We want the front electronics of a small driverless vehicle on one carrier that is filled on the bench. Datum: the base plate's top, the carrier's front face, mid-width.

The base plate has M5 threads at x = ±10, 32 and 85 mm back. Four boxes stand on the carrier at x = ±48 and ±103, their middles 63 back. The inner ones are 60 wide, the outer ones up to 44. Each foot is 80 deep, with 4.5 mm holes at (12, 34) and (−12, −34) from its middle. One box is a braking resistor that gets hot.

In front hangs a safety scanner in a sheet box. The box has 4.5 mm holes at ±80, 110 and 170 up. The scanner has M4 threads at ±22, 150 up, and a 15 mm plug at 160 up. Its aim may be out by 1.25° at most, chassis included.

Everything weighs about 3 kg. Room: 270 wide, 107 deep. 200 a year.

The scanner's aim matters most, so floor and wall are one sheet with a single bend, held to 90 ± 0.5°. Besides that angle and the chassis, only the play in the screw holes, 0.25 mm each way, can move it: the scanner can roll by 0.65° on its two screws, 22 mm from the middle, and the tray can turn by 0.51° on its four, 28 mm from theirs. Being square to each other, the three make √(0.5² + 0.65² + 0.51²) = 0.96° at worst and leave 0.29° for the chassis. So the scanner is set level on the bench before its screws are tightened; without the roll, 0.54° is left. I use 5 mm aluminium 5052, which bends without cracking at 8 mm inside radius, holds the wall stiff and spreads the resistor's heat into the base plate.

The tray is 256 mm wide, at least 3 mm beyond the outer boxes on each side, and 104 mm deep, just past their feet. The wall is 195 mm high, which leaves 25 mm above the scanner box's upper screws.

At 5 mm the sheet takes M4 threads directly, seven turns each, so the four boxes and the scanner box need no nuts. The scanner has its own threads and is screwed on from behind through 4.5 mm holes. An 18 mm hole lets its plug through.

The four holes for the base plate are 5.5 mm and lie in the free strip between the two inner boxes, where a key reaches them with everything mounted.

The part in CadQuery (millimetres):

```python
"""Drive tray."""

import cadquery as cq


def four(x, y):
    """The corners of a rectangle about the origin."""
    return [(x, y), (-x, y), (-x, -y), (x, -y)]


FREE = {3: 3.4, 4: 4.5, 5: 5.5, 6: 6.6, 8: 9, 10: 11}  # clearance holes, ISO 273
CLEARANCE = 25
WINDOW_Z = 173
BASE_T = 8
DECK = CLEARANCE + BASE_T
TRAY_T, TRAY_W, TRAY_R, TRAY_H = 5, 256, 8, 195
TRAY_D = 104
TRAY_BOLTS = [(10, 32), (-10, 32), (10, 85), (-10, 85)]
UNIT_X, UNIT_Y, UNIT_BOLTS = (-103, -48, 48, 103), 63, [(12, 34), (-12, -34)]
BAY_BOLTS = four(80, 30)
SCANNER_BOLTS, SCANNER_PORT, SCANNER_PORT_D = [(22, -15), (-22, -15)], (0, -25), 18
SCAN_Z, SCAN_LEVEL = 150, 18  # the scan plane above the ground and in the scanner, which hangs head down
UPRIGHT = cq.Workplane("XZ", origin=(0, 0, WINDOW_Z - DECK))  # outer face of the tray's wall, about the window's centre; the ground lies DECK below the tray


def scanner_in_bay(points):
    """Points of the scanner, turned head down, from the window's centre."""
    return [(-x, SCAN_Z + SCAN_LEVEL - WINDOW_Z - y) for x, y in points]


TRAY_FLOOR_TAPS = [(x + dx, UNIT_Y + dy) for x in UNIT_X for dx, dy in UNIT_BOLTS]
SCANNER_HOLES, SCANNER_WAY = scanner_in_bay(SCANNER_BOLTS), scanner_in_bay([SCANNER_PORT])

# bent sheet: floor and wall
tray = (
    cq.Workplane("YZ")
    .polyline([(0, 0), (TRAY_D, 0), (TRAY_D, TRAY_T), (TRAY_T, TRAY_T), (TRAY_T, TRAY_H), (0, TRAY_H)])
    .close()
    .extrude(TRAY_W / 2, both=True)
    .edges(cq.selectors.NearestToPointSelector((0, TRAY_T, TRAY_T)))
    .fillet(TRAY_R)
    .edges("<Y and <Z")
    .fillet(TRAY_R + TRAY_T)
)

# holes in the floor
tray = (
    tray.copyWorkplane(cq.Workplane("XY"))
    .pushPoints(TRAY_BOLTS)
    .circle(FREE[5] / 2)
    .cutBlind(TRAY_T)
    .pushPoints(TRAY_FLOOR_TAPS)
    .circle(4 / 2)
    .cutBlind(TRAY_T)
)

# holes in the wall
tray = (
    tray.copyWorkplane(UPRIGHT)
    .pushPoints(BAY_BOLTS)
    .circle(4 / 2)
    .cutBlind(-TRAY_T)
    .pushPoints(SCANNER_HOLES)
    .circle(FREE[4] / 2)
    .cutBlind(-TRAY_T)
    .pushPoints(SCANNER_WAY)
    .circle(SCANNER_PORT_D / 2)
    .cutBlind(-TRAY_T)
)

result = tray
```
